The gun of a painting robot tilts between two identical side plates, one of which is this part. Origin: the tilt axis, on the plate's inner face. X points to the gun, z outward.

- Wrist block: its side meets the inner face, 86 mm high from x = -123 to -78, then narrowing to a round nose of 31.5 mm radius about the cross shaft. It takes screws and pins. Its grease chamber, 55 mm high from x = -105 to -42.5, is open toward the plate, which closes it. The cross shaft's mitre gear meshes in there.
- Forearm's end plate: stands across the back at x = -123.
- Tilting hub: 60 mm across, enters to z = 4, sealed by a 60 × 68 × 4 mm lip seal.
- Reducer on the tilt axis: body 63 mm; flange 79 mm with six M4 holes on a 71 mm circle. The flange seats 19 mm outward of the hub's end.
- Cross shaft at x = -70: a bearing 35 mm across and 15.9 wide, ending at z = 21.5, and a 35 × 4 mm seal flush with the inner face.
- Belt roller post: M4 screw at x = -46.5, 14.5 mm off centre.
- A cover closes the outside.
- Peak torque 45 Nm. Height at most 95 mm. Solvent mist. 300 a year.

The reducer sets the thickness: the hub ends at 4 mm and the flange seats 19 mm further out, so the plate is 23 mm. That also holds the cross shaft's seal and bearing, one behind the other.

I mill it from 6061-T6 plate and anodise it black, which stands up to solvent. But that skin insulates: in solvent mist, a charge on the plate could spark. So the seat under one M5 head, at x = -114, y = 33, is masked before anodising, and that screw is set dry, without thread locker, to earth the plate to the block. The block is anodised too. I ask its designer to mask that screw's M5 thread on both sides, and the seat of one of the block's own M5 screws into the forearm's steel end plate. That screw is also set dry, in a thread that I ask the end plate's designer to keep free of paint, or the charge gets no further than the block. Sealant over its head keeps the mist out of the forearm. Both shafts' bores and the pin holes are cut in one clamping, from the inner face, so the machine sets how the cross shaft's gear meets its mate in the block. The belt's roller takes up what small error is left in the 70 mm spacing.

The outline is a half round of 43 mm radius about the tilt axis, running straight back to x = -123. It leaves 11.5 mm round the 63 mm bore and 9 mm round the seal's seat. Six M4 threads take the reducer.

Four M5 screws with sunk heads hold the plate to the block, and two 5 mm pin holes 70 mm apart locate it. If the pins alone took the 45 Nm, each would carry 45 / 0.07 = 640 N. Eight M3 threads along the edges take the cover. There is also a 3 mm gauge hole in the round end.

The part in build123d (millimetres):

```python
"""Wrist cheek."""

from collections import namedtuple
from functools import cache
from math import radians, tan
from build123d import *

X, Y, Z = Vector(1, 0, 0), Vector(0, 1, 0), Vector(0, 0, 1)
SHOULDER_OUT, SHOULDER_UP = 190, 515
ARM_LENGTH = 550
BASE_RADIUS = 120
BASE_HEIGHT = 278
WAIST_CASE_HEIGHT = 40
MARK, MARK_DEPTH = 3, 3  # each axis has a pair of gauge holes, which stand in line at its zero
WAVE_BODY = 63
WAVE_CIRCLE = 71
CROSS_CENTRES = 70
Tensioner = namedtuple("Tensioner", "at roller axle low high bolt throw")
WRIST_TENSIONER = Tensioner((-44.5, 14.5), 19, 12, 12.5, 19.5, 4, 2)
PRESS = 0.02
JOINT_GAP = 2
RING_RADIUS, RING_END = 125, 133
ARM_IN = 135
SHOULDER_RADIUS = 111
ELBOW_RADIUS = 84
COLLAR = 118
COLLAR_CAP = 8
ELBOW_CASE_RADIUS = 90
ELBOW_CASE_OUT = 133
FOREARM = 102
FOREARM_FROM = 247
WRIST_RADIUS = 43
WRIST_ROOT = -123
BLOCK_HALF = 29
CHEEK_OUT = 52
CHEEK_SCREWS, CHEEK_DOWEL = ((-114, 33), (-82, 35)), (-98, 35)
COVER_SCREWS_X, COVER_SCREWS_Z = (-105, -90, -62, -38), 38.5
Mitre = namedtuple("Mitre", "module teeth face bore hub web back key backlash")
MITRE_HUB = Mitre(2, 20, 9, 15, 25, 13, 26, 5, 0.025)
SHIM = 0.5
SUPPORT_RING = 1.5
HUB_HALF = 25
NOSE_CAP = 6
STEM = 22
PITCH = {3: 0.5, 4: 0.7, 5: 0.8, 6: 1, 8: 1.25, 10: 1.5, 16: 2}
CLEARANCE = {3: 3.4, 4: 4.5, 5: 5.5, 6: 6.6, 8: 9, 10: 11, 16: 17.5}
COUNTERBORE = {3: 6.5, 4: 8, 5: 9.5, 6: 11, 8: 15}
BEARINGS = {"6801": (12, 21, 5), "3202": (15, 35, 15.9), "6904": (20, 37, 9), "6805": (25, 37, 7), "6905": (25, 42, 9), "6808": (40, 52, 7), "6813": (65, 85, 10), "6816": (80, 100, 10)}
SEALS = {"roll": (85, 95, 7), "bend": (60, 68, 4), "twist": (22, 28, 4), "cross": (25, 35, 4), "tube": (28, 35, 4)}
WAIST_CASE_TOP = BASE_HEIGHT + WAIST_CASE_HEIGHT
SKIRT_BOTTOM = WAIST_CASE_TOP + JOINT_GAP - SHOULDER_UP
HUB_BEARING_AT = MITRE_HUB.back + SHIM
NOSE = HUB_BEARING_AT + BEARINGS["3202"][2]
CROSS_BEARING_AT = CHEEK_OUT - SUPPORT_RING - BEARINGS["3202"][2]


def facing(way, x=0, y=0, z=0, turn=0):
    """A place at x, y, z whose own Z points that way."""
    return Plane((x, y, z), x_dir=Y if abs(way.X) > 0.5 else X, z_dir=way).location * Rot(0, 0, turn)


def around(on, circle, angles):
    return [on * Rot(0, 0, angle) * Pos(circle / 2, 0, 0) for angle in angles]


def ring(on, circle, count, first=0):
    return around(on, circle, [first + 360 * k / count for k in range(count)])


def sunk(places, depth):
    return [place * Pos(0, 0, -depth) for place in places]


def polygon(points):
    return Face(Wire.make_polygon(points))


def spun(points):
    return Solid.revolve(polygon([(r, 0, z) for r, z in points]), 360, Axis.Z)


def placed(solid, places, mode):
    add([solid.moved(place) for place in (places if isinstance(places, list) else [places])], mode=mode)


def bored(on, steps, edge=0.5):
    """A stepped bore: (diameter, depth) from the face down, each step with its lead-in."""
    points, top = [(0, 0)], 0
    for d, depth in steps:
        points += [(d / 2 + edge, -top), (d / 2, -top - edge), (d / 2, -depth)] if edge else [(d / 2, -top), (d / 2, -depth)]
        top = depth
    placed(spun([*points, (0, -top)]), on, Mode.SUBTRACT)


def drilled(places, d, depth, point=False):
    placed(spun([(0, 0), (d / 2, 0), (d / 2, -depth), (0, -depth - point * d / 2 * tan(radians(20)))]), places, Mode.SUBTRACT)


def cleared(places, size, depth, head=0):
    """Clearance holes for that screw, with a counterbore as deep as head."""
    drilled(places, CLEARANCE[size], depth)
    if head:
        drilled(places, COUNTERBORE[size], head)


def tapped(places, size, depth):
    """Blind threads, with the core hole running on below them."""
    core, end = (size - PITCH[size]) / 2, depth + 2.5 * PITCH[size]
    placed(spun([(0, 0), (size / 2, 0), (size / 2, -depth), (core, -depth), (core, -end), (0, -end - core * tan(radians(20)))]), places, Mode.SUBTRACT)


def dowelled(places, d, depth):
    """Blind reamed holes."""
    pilot = round(d) / 2 - 0.1
    placed(spun([(0, 0), (d / 2, 0), (d / 2, -depth), (pilot, -depth), (pilot, -depth - 1), (0, -depth - 1 - pilot * tan(radians(20)))]), places, Mode.SUBTRACT)


def prism(face, on, low, high, mode=Mode.ADD):
    placed(Solid.extrude(face.moved(Pos(0, 0, low)), Z * (high - low)), on, mode)


def marked(places):
    """The gauge holes by which an axis is set to zero."""
    drilled(sunk(places, -1), MARK, MARK_DEPTH + 1)


TOP = facing(Z)
CHEEK_BOLTS = [Pos(x, side * z) for x, z in CHEEK_SCREWS for side in (-1, 1)]
CHEEK_PINS = [Pos(CHEEK_DOWEL[0], side * CHEEK_DOWEL[1]) for side in (-1, 1)]
COVER_BOLTS = [Pos(x, side * COVER_SCREWS_Z) for x in COVER_SCREWS_X for side in (-1, 1)]
WAVE_BOLTS = ring(TOP, WAVE_CIRCLE, 6, 30)
WRIST_ROLLER = Pos(*WRIST_TENSIONER.at, CHEEK_OUT)
WRIST_ROLLER_SCREW = WRIST_ROLLER * Pos(-WRIST_TENSIONER.throw, 0)
MARKS = {  # the gauge holes, in the frame of the piece that bears them
    "Waist belt case": facing(Y, 0, BASE_RADIUS - 1, WAIST_CASE_TOP - 6),
    "Turret skirt": facing(Y, -SHOULDER_OUT, BASE_RADIUS, SKIRT_BOTTOM + 6),
    "Turret ring": facing(X, RING_RADIUS - 1, RING_END - 6),
    "Arm shoulder": facing(X, SHOULDER_RADIUS - 0.5, ARM_IN + 6),
    "Arm elbow": facing(Z, 0, ARM_IN + 6, ARM_LENGTH + ELBOW_RADIUS - 0.5),
    "Elbow belt case": facing(Z, 0, ELBOW_CASE_OUT - 6, ELBOW_CASE_RADIUS),
    "Collar cap": facing(X, COLLAR / 2, 0, COLLAR_CAP / 2),
    "Forearm spindle": facing(X, FOREARM / 2, 0, FOREARM_FROM - 7),
    "Wrist cheek": facing(X, WRIST_RADIUS, 0, BLOCK_HALF + 10),
    "Nose cap": facing(X, HUB_HALF, 0, NOSE_CAP / 2),
    "Tool flange": facing(X, STEM / 2, 0, NOSE + NOSE_CAP + 7),
}


def within(frame, places):
    return [frame * place for place in places]


def fork_outline():
    with BuildSketch() as sketch:
        Circle(WRIST_RADIUS)
        Rectangle(-WRIST_ROOT, 2 * WRIST_RADIUS, align=(Align.MAX, Align.CENTER))
    return sketch.sketch.face()


@cache
def make_wrist_cheek():
    """Z runs outward along the tilt axis, from the middle between the two plates: the inner face is at Z = 29."""
    thick, inner, outer = CHEEK_OUT - BLOCK_HALF, facing(-Z, z=BLOCK_HALF), facing(Z, z=CHEEK_OUT)
    with BuildPart() as part:
        prism(fork_outline(), TOP, BLOCK_HALF, CHEEK_OUT)
        _, seat, width = SEALS["bend"]
        bored(inner, [(seat, width), (WAVE_BODY, thick)])
        tapped(within(outer, WAVE_BOLTS), 4, 10.5)
        tapped([WRIST_ROLLER_SCREW], WRIST_TENSIONER.bolt, 12)
        _, seat, width = BEARINGS["3202"]
        bored(inner * Pos(-CROSS_CENTRES, 0), [(seat - PRESS, CROSS_BEARING_AT + width - BLOCK_HALF), (seat - 4, thick)], 0.3)
        cleared(within(outer, CHEEK_BOLTS), 5, thick, 6)  # the head's seat at (-114, 33) is masked from the anodising, and earths the plate
        tapped(within(outer, COVER_BOLTS), 3, 9)
        dowelled(within(inner, CHEEK_PINS), 5, 7)
        marked([MARKS["Wrist cheek"]])
    return part.part


result = make_wrist_cheek()
```
